This piece holds the shaft bearings of an underwater cutter in an oil bath, four a year, and carries 14.8 kN from the cutter, acting sideways up to 430 mm ahead of its mounting face. From that face, a 25 mm plate behind has a 160 mm bore, which the motor's spigot and O-ring fill to within 9.5 mm of the face, and takes eight M16 bolts on a 245 mm circle; the two taper bearings' cups, 150 mm outside, have their backs 10 and 205 mm forward, with a 134 mm shoulder behind the rear one; and a seal cover 205 mm across stands 225 mm forward, on a 0.5 mm shim that sets the bearings' end play, with six M10 screws on a 180 mm circle and a 3.55 mm O-ring round its 150 mm spigot. A slurry inlet starts 158 mm from the axis, and air must escape through an M10x1 plug from behind the rear bearing while the cutter points down; what stays above that vent leaves through the motor's hollow shaft.

The bearings must line up, so both cups share one 150 mm bore, cut in one pass up to a single shoulder of 134 mm. The cover presses on the front cup, so no second shoulder is needed.

At four a year the housing is turned from S355 hollow bar; a casting would need a pattern. The body is 205 mm across like the cover, which leaves 27 mm of wall for the M10 threads. These lie outside the O-ring, so no oil reaches them. At the flange 14.8 kN × 430 mm is 6.4 kNm, and the wall sees about 11 MPa. It is stiff, which the seal needs.

The flange is 280 mm across and 25 mm thick: room for M16 heads beside the body, and 18 mm clear of the inlet. A pilot 9.5 mm long centres it in the plate.

The vent starts in the flange's rim between two bolts. It slants back by 7°, so that its 4 mm end opens 6.5 mm behind the shoulder, above the rear bearing with the cutter down. The room goes on up to the motor, and the last air there leaves through the motor's hollow shaft.

The part in CadQuery (millimetres):

```python
"""Bearing housing. z points to the cutter, from the rear cup's shoulder, 10 ahead of the mounting face. The bleed on the -x side, away from the slurry inlet, opens behind the rear bearing, near the top of the chamber while the cutter points down."""

import math
import cadquery as cq

PITCH = {3: 0.5, 4: 0.7, 6: 1, 8: 1.25, 10: 1.5, 12: 1.75, 16: 2, 20: 2.5, 24: 3}
TAPER_PLUG = (10, 1, 8, 5, 4)  # DIN 906: thread, pitch, length, socket and its depth
CLEAR = {3: 3.4, 4: 4.5, 6: 6.6, 8: 9, 10: 11, 12: 13.5, 16: 17.5, 20: 22, 24: 26}
BACK_T = 25
BACK_Z = -10
CARTRIDGE_D, CARTRIDGE_L, CARTRIDGE_FLANGE, CARTRIDGE_CIRCLE, CARTRIDGE_PILOT, SEAL_CIRCLE = 205, 225, 280, 245, 160, 180
BEARING, BEARING_Z, ABUTMENTS = (100, 150, 32), (0, 195), (112, 134)  # ISO 355, 32020 X, and its shoulders on shaft and housing
SHIM_T = 0.5
COVER_GLAND = (2.8, 4.8)
MOTOR_GLAND = 5.5
PORT_THREAD, BLEED_SLANT, BLEED_DEEP, BLEED_WAY = 11, 7, 38, (4, 78)  # the bearing chamber's M10x1 ports


def circle_of(d, count, start=0.5):
    """Points on a bolt circle; start is in pitches from the x axis."""
    return [(d / 2 * math.cos(math.tau * (k + start) / count), d / 2 * math.sin(math.tau * (k + start) / count)) for k in range(count)]


def turned(*profile):
    """Revolved about z from points (radius, z)."""
    return cq.Workplane("XZ").polyline(profile).close().revolve(360, (0, 0, 0), (0, 1, 0))


def tapped(d, deep):
    """The room of a blind tapped hole, from z = 0 down: thread, tap drill and its point."""
    core, floor = (d - PITCH[d]) / 2, deep + 2 * PITCH[d]
    return turned((0, 0), (0, -floor - 0.6 * core), (core, -floor), (core, -deep), (d / 2, -deep), (d / 2, 0))


CARTRIDGE_END, CARTRIDGE_HOLES, SEAL_HOLES = BACK_Z + CARTRIDGE_L, circle_of(CARTRIDGE_CIRCLE, 8), circle_of(SEAL_CIRCLE, 6)
MOTOR_Z = BACK_Z - BACK_T
CUP_R = BEARING[1] / 2 - 0.02  # N7
HOUSING_END, HOUSING_REAR, GLAND_R = CARTRIDGE_END - SHIM_T, MOTOR_Z + 10 + MOTOR_GLAND, BEARING[1] / 2 + COVER_GLAND[0]
GLAND_Z = HOUSING_END - COVER_GLAND[1]
CARTRIDGE_INSIDE = [(GLAND_R + 0.5, HOUSING_END), (GLAND_R, HOUSING_END - 1), (GLAND_R, GLAND_Z), (CUP_R + 0.5, GLAND_Z), (CUP_R, GLAND_Z - 1), (CUP_R, BEARING_Z[0]), (ABUTMENTS[1] / 2, BEARING_Z[0]), (ABUTMENTS[1] / 2, HOUSING_REAR)]
CARTRIDGE_FRONT = [(CARTRIDGE_D / 2 - 1, HOUSING_END), (CARTRIDGE_D / 2, HOUSING_END - 1), (CARTRIDGE_D / 2, BACK_Z + 25), (CARTRIDGE_FLANGE / 2, BACK_Z + 25), (CARTRIDGE_FLANGE / 2, BACK_Z)]
CARTRIDGE_REAR = [(CARTRIDGE_PILOT / 2 - 1.05, HOUSING_REAR), (CARTRIDGE_PILOT / 2 - 0.05, HOUSING_REAR + 1), (CARTRIDGE_PILOT / 2 - 0.05, BACK_Z)]
BLEED = cq.Plane(
    origin=(-CARTRIDGE_FLANGE / 2, 0, BACK_Z + 12.5),
    xDir=(0, 1, 0),
    normal=(-math.cos(math.radians(BLEED_SLANT)), 0, math.sin(math.radians(BLEED_SLANT))),
)


def port(deep, way):
    """An M10x1 port for a DIN 906 plug. deep: the tap drill's depth; way: diameter and depth of a narrow hole beyond it."""
    r, core = TAPER_PLUG[0] / 2, (TAPER_PLUG[0] - TAPER_PLUG[1]) / 2
    beyond = [(0, -way[1]), (way[0] / 2, -way[1]), (way[0] / 2, 0.3 * way[0] - 0.6 * core - deep)]
    return turned((0, 2), *beyond, (core, -deep), (core, -PORT_THREAD), (r, -PORT_THREAD), (r, 2))


body = turned(*CARTRIDGE_FRONT, *reversed(CARTRIDGE_REAR), *reversed(CARTRIDGE_INSIDE))

flange_holes = (
    cq.Workplane("XY", origin=(0, 0, BACK_Z))
    .pushPoints(CARTRIDGE_HOLES)
    .circle(CLEAR[16] / 2)
    .extrude(25)
)

bleed = cq.Workplane(obj=port(BLEED_DEEP, BLEED_WAY).val().moved(cq.Location(BLEED)))

seal_tap = tapped(10, 19).val()
seal_taps = (
    cq.Workplane("XY", origin=(0, 0, HOUSING_END))
    .pushPoints(SEAL_HOLES)
    .eachpoint(lambda place: seal_tap.moved(place), True)
)

result = body.cut(flange_holes).cut(bleed).cut(seal_taps)
```
